One shaft carries everything that turns in a small brushed motor. Datum: the rear face of the front bearing; forward is positive.

- Pinion, 4 mm bore, 9 long: +43.5 to +52.5.
- Bearings, 8 mm bore: 0 to +7, and −90.3 to −96.3.
- Lamination stack, 10 mm bore: −21.2 to −61.2. Commutator, 10 mm bore: −70.2 to −87.2. Both need a stop on the faces that look at each other; the winding there leaves 12 mm diameter free.
- Lip seals for 8 mm: +11 to +16, and −117.5 to −122.5.
- Brake hub, 8 mm bore: its M3 set screw bears at −112.
- Encoder disc, 6 mm bore, 8 long: needs a stop at −140.1.
- Torque: 0.64 N m peak, reversing, at up to 3,000 rpm.
- 400 a year.

Every neighbour fixes a diameter, so the work lies in arranging the steps so that all of them can be fitted. The largest diameter is in the middle and the shaft steps down both ways.

That middle is an 11 mm collar, 9 mm long. Stack and commutator are pressed against it from opposite ends, and it stays inside the winding's 12 mm. Their seats are 10.02 mm for a press fit.

The 8 mm lengths outside the bearing seats are ground to 7.99 mm and the seats to 8.005, so a bearing slides freely until it reaches its seat. A flat, 0.5 mm deep and 6 mm long at −112, takes the set screw. The tail steps to 6 mm at −140.1 and stops the encoder disc. The chamfer on that step comes down only to 7.4 mm, where an 8 mm lip seal wants a lead-in down to 6.6 mm, and a wider chamfer would take away the disc's stop. The rear seal therefore goes on over a tapered sleeve, slipped on the tail up to the step and 8 mm across there, because the bare edge can cut its lip. The sleeve comes off again before the disc goes on.

The weakest section is the 4 mm tip: 0.64 N m / 12.6 mm³ = 51 MPa in torsion, which C45 carries unhardened. It is turned from bright bar between centres and ground at the seats.

The lip seals rub at 1.3 m/s and want at least 45 HRC; unhardened C45 has less than 25, and the lips would wear grooves in it. Both seal lengths, +10 to +17 and −116.5 to −123.5, are therefore induction-hardened to at least 45 HRC before they are ground.

The model, in CadQuery:

```python
"""Motor shaft."""

import math
import cadquery as cq

PRESS = 0.02
K5 = 0.005
H7 = 0.01
B6201 = (12, 32, 10, 18.4, 18.9)
B6001 = (12, 28, 8, 17.1, 17.6)
B608 = (8, 22, 7, 12.5, 13)
B698 = (8, 19, 6, 11.5, 12)
SLOW_W = 9.5
END_PLAY = 0.1
TIP_D, TIP_L, TIP_GAP = 4, 9, 0.7
CARRIER_T = 3.5
WASHER_T = 0.46
FLANGE_L = 20
BEARING_FRONT_Z = 9.7
BEARING_GAP = 5.7
CIRCLIP_Z = BEARING_FRONT_Z - B6201[2] - BEARING_GAP
BEARING_REAR_Z = CIRCLIP_Z - B6001[2]
COLLAR_L = 2
PLATE_T = 4.5
BARREL_L = 51 - FLANGE_L  # behind the flange
ADAPTER_L = 28.5
FRONT_RIM, TUBE_L, REAR_RIM = 5, 97, 10
REAR_SPIGOT_L = 4
FRONT_SEAT_Z = -1
REAR_SEAT_Z = -3.1
WAVE_T = 0.8
STACK_BORE = 10
OVERHANG = 1
END_TURNS = 8
COMMUTATOR_L = 17
STOP_D = 11  # the shaft's collar, against which stack and commutator are pressed
BOARD_T = 1.6
BRAKE_SKIRT_L = 13
BRAKE_BODY_L = 15
HUB_L = 8
HUB_NECK_L = 11.7
FLAT_DEPTH = 0.5
FLAT_L = 6
LEDGE_Z = -4.5
TAIL_D = 6
CODE_GAP = 1
SENSOR = (3.4, 4, 1)
CODE_HUB_L = 8
PLATE_Z = BEARING_REAR_Z - COLLAR_L - PLATE_T
SLOW_Z = PLATE_Z - END_PLAY - SLOW_W
MID_WASHER_Z = SLOW_Z - END_PLAY - WASHER_T
CARRIER_Z = MID_WASHER_Z - END_PLAY - CARRIER_T
FAST_SUN_Z = CARRIER_Z - TIP_GAP - TIP_L
ADAPTER_Z = -FLANGE_L - BARREL_L
FRONT_SHIELD_Z = ADAPTER_Z - ADAPTER_L
TUBE_Z = FRONT_SHIELD_Z - FRONT_RIM - TUBE_L
SHAFT_Z = FRONT_SHIELD_Z + FRONT_SEAT_Z - B608[2]
HOLDER_Z = TUBE_Z + REAR_SPIGOT_L
COMMUTATOR_Z = HOLDER_Z + 2.8
STACK_Z = COMMUTATOR_Z + COMMUTATOR_L + END_TURNS + OVERHANG
REAR_BEARING_Z = TUBE_Z + REAR_SEAT_Z + WAVE_T
POLE_Z = TUBE_Z - REAR_RIM - BRAKE_SKIRT_L
HUB_Z = REAR_BEARING_Z - HUB_NECK_L - HUB_L
ENCODER_Z = POLE_Z - BRAKE_BODY_L
ENCODER_BOARD_Z = ENCODER_Z + LEDGE_Z
CODE_Z = ENCODER_BOARD_Z - BOARD_T - SENSOR[2] - CODE_GAP
SHAFT_TIP_Z, SHAFT_SPAN = FAST_SUN_Z - SHAFT_Z, SHAFT_Z - REAR_BEARING_Z - B698[2]
SHAFT_TAIL_Z, SHAFT_END_Z, FLAT_Z = CODE_Z - SHAFT_Z, CODE_Z - CODE_HUB_L - SHAFT_Z, HUB_Z + HUB_L / 2 - SHAFT_Z
STOP_FRONT_Z, STOP_REAR_Z = STACK_Z - SHAFT_Z, COMMUTATOR_Z + COMMUTATOR_L - SHAFT_Z
# Under the lip seals, +10 to +17 and -116.5 to -123.5, it is induction-hardened to at least 45 HRC, then ground
SHAFT = [
    (0, SHAFT_TIP_Z + TIP_L),
    (TIP_D + PRESS, SHAFT_TIP_Z + TIP_L, 0.3), (TIP_D + PRESS, SHAFT_TIP_Z), (B608[0] - H7, SHAFT_TIP_Z, 0.8), (B608[0] - H7, B608[2] + 0.5),
    (B608[0] + K5, B608[2]), (B608[0] + K5, 0), (STACK_BORE + PRESS, 0, 0.3), (STACK_BORE + PRESS, STOP_FRONT_Z), (STOP_D, STOP_FRONT_Z),
    (STOP_D, STOP_REAR_Z), (STACK_BORE + PRESS, STOP_REAR_Z), (STACK_BORE + PRESS, -SHAFT_SPAN, 0.3), (B698[0] + K5, -SHAFT_SPAN),
    (B698[0] + K5, -SHAFT_SPAN - B698[2]), (B698[0] - H7, -SHAFT_SPAN - B698[2] - 0.5), (B698[0] - H7, SHAFT_TAIL_Z, 0.3),
    (TAIL_D - H7, SHAFT_TAIL_Z), (TAIL_D - H7, SHAFT_END_Z, 0.3),
    (0, SHAFT_END_Z),
]


def chamfered(outline):
    """The outline, from axis to axis, with its chamfers as points."""
    points = [outline[0]]
    for last, corner, following in zip(outline, outline[1:], outline[2:]):
        d, z = corner[:2]
        for other in (last, following) if len(corner) > 2 else ():
            share = corner[2] / math.hypot((other[0] - d) / 2, other[1] - z)
            points.append((d + (other[0] - d) * share, z + (other[1] - z) * share))
        if len(corner) == 2:
            points.append((d, z))
    return [*points, outline[-1]]


shaft = (
    cq.Workplane("XZ")
    .polyline([(d / 2, z) for d, z in chamfered(SHAFT)])
    .close()
    .revolve(360, (0, 0), (0, 1))
)
flat = (
    cq.Workplane("XY")
    .box(1, B608[0], FLAT_L, centered=(False, True, True))
    .translate((B608[0] / 2 - FLAT_DEPTH, 0, FLAT_Z))
)

result = shaft.cut(flat)
```
